- A fixed cover that leads cables and a spray hose from a quadcopter's side beam into its folding right rear arm. It carries no flight load.
- Datum: the beam's outer face is x = 0, x outward; y rearward from the rotors' centre; z from the beam's mid-height toward the ground.
- Beam: 60 mm high, with M4 threads at y = −112 and −60, z = ±24. Its cable opening runs from y = −122 to −68, z = ±16, with rubber edging 0.8 mm proud and 2 mm wide.
- A frame plate covers the beam ahead of y = −133.
- The arm's 40 mm tube begins at (37.7, −30.7, 0) and points 56° from x toward the rear. It swings away when folded and must not rub.
- The 8 mm hose comes from ahead at x = −5, z = 52, and needs an 18 mm grommet.
- Outdoors, hosed down; 2,000 a year.

This is a short tube growing out of a flange, with no load but knocks, so it is moulded in glass-filled nylon with a 2 mm wall and a 2.5 mm flange.

The tube follows the arm's line and stops 1 mm short of it, so the arm swings free. It is 40 mm outside and 36 inside at that end, and widens inward by 0.7° a side. Tube, bore and flange edges all draw along the arm, which keeps the mould to one direction.

The flange runs from y = −132 to −46, clear of the frame plate. Its back is recessed 1 mm for the edging round the cable opening. A 1 mm radius eases the corner between tube and flange.

The four screw holes and the hose's 18 mm port do not lie along the draw, so they are drilled afterwards. The port is on the ground side, 36 mm from the tube's end, where the hose can climb in on a slant.

CAD program (CadQuery, mm):

```python
"""Right arm root."""

import math
import cadquery as cq

MOTOR_SPREAD = 548  # each rotor axis from the centre, in X and in Y
HEADING = {"front": -33, "rear": 56}  # of the +X arms, from the X axis
REACH = {"front": 548, "rear": 668}  # hinge to rotor axis, along the tube
TUBE_D, TUBE_WALL = 40, 2
CLEAR = {3: 3.4, 4: 4.5, 5: 5.5}  # clearance holes by thread
BEAM_W = 20
BEAM_H = 60
RIB_Z = 24
BAY_X = 100  # inner face of the side beams
FRAME_X = BAY_X + BEAM_W
WAY_H, WAY_R = 32, 4.5  # height and corner radius of the cable opening in the beam's wall
OUTER_WAY = (-122, -68)
WAY_EDGING = (0.8, 2)
ROOT_FLANGE_Y, ROOT_FLANGE_T, ROOT_SCREW_Y, ROOT_GAP = (-132, -46), 2.5, (-112, -60), 1  # the rear arms' fixed roots
ROOT_PORT = 36
ROOT_PORT_D = 18
KNUCKLE_L = 60


def tan(angle):
    return math.tan(math.radians(angle))


def polar(radius, angle):
    return cq.Vector(radius * math.cos(math.radians(angle)), radius * math.sin(math.radians(angle)), 0)


ROOT_WAY = polar(1, HEADING["rear"])
ROOT_END = (
    cq.Vector(MOTOR_SPREAD - FRAME_X, MOTOR_SPREAD, 0)
    - ROOT_WAY * (REACH["rear"] + KNUCKLE_L / 2 + ROOT_GAP)
)
ROOT_DRAFT, ROOT_PORT_AT = 0.7, ROOT_END - ROOT_WAY * ROOT_PORT
ROOT_PORT_R = TUBE_D / 2 + ROOT_PORT * tan(ROOT_DRAFT)


def peg(d, length=110):
    """A round bar from the root's end towards the beam, widening by the draft."""
    return cq.Workplane(
        obj=cq.Solid.makeCone(d / 2, d / 2 + length * tan(ROOT_DRAFT), length, ROOT_END, ROOT_WAY * -1)
    )


def slab(y0, y1, height, thick, radius):
    """A rounded plate on x = 0 that leans along the arm, with draft."""
    width = y1 - y0
    base = cq.Sketch().rect(width, height).vertices().fillet(radius)
    top = cq.Sketch().rect(width - 2 * 0.08, height - 2 * 0.08).vertices().fillet(radius - 0.08)
    lean = cq.Location(cq.Vector(thick * tan(HEADING["rear"]), 0, thick))
    return (
        cq.Workplane("YZ", origin=(0, (y0 + y1) / 2, 0))
        .placeSketch(base, top.moved(lean))
        .loft(ruled=True)
    )


# The rear arm's root, its flange on x = 0
body = (
    peg(TUBE_D)
    .intersect(cq.Workplane("YZ").rect(400, 400).extrude(100))
    .union(slab(*ROOT_FLANGE_Y, BEAM_H, ROOT_FLANGE_T, 5))
)
# the valley between the tube and the flange
body = body.edges(
    cq.selectors.BoxSelector((ROOT_FLANGE_T - 0.1, -122, -25), (ROOT_FLANGE_T + 0.1, -45, 25))
).fillet(TUBE_WALL / 2)

# Its bore with a recess for the beam's edging
wall, lip = WAY_EDGING
edging = lip + 0.4
room = peg(TUBE_D - 2 * TUBE_WALL).union(
    slab(OUTER_WAY[0] - 1.5 - edging, OUTER_WAY[1] + edging, WAY_H + 2 * edging, wall + 0.2, WAY_R + lip)
)

screws = (
    cq.Workplane("YZ")
    .pushPoints([(y, z) for y in ROOT_SCREW_Y for z in (RIB_Z, -RIB_Z)])
    .circle(CLEAR[4] / 2)
    .extrude(ROOT_FLANGE_T)
)

# The hose port is at +z, which faces the ground
port = (
    cq.Workplane("XY", origin=(ROOT_PORT_AT.x, ROOT_PORT_AT.y, ROOT_PORT_R + 0.2))
    .circle(ROOT_PORT_D / 2)
    .extrude(-6)
)

result = body.cut(room).cut(screws).cut(port)
```
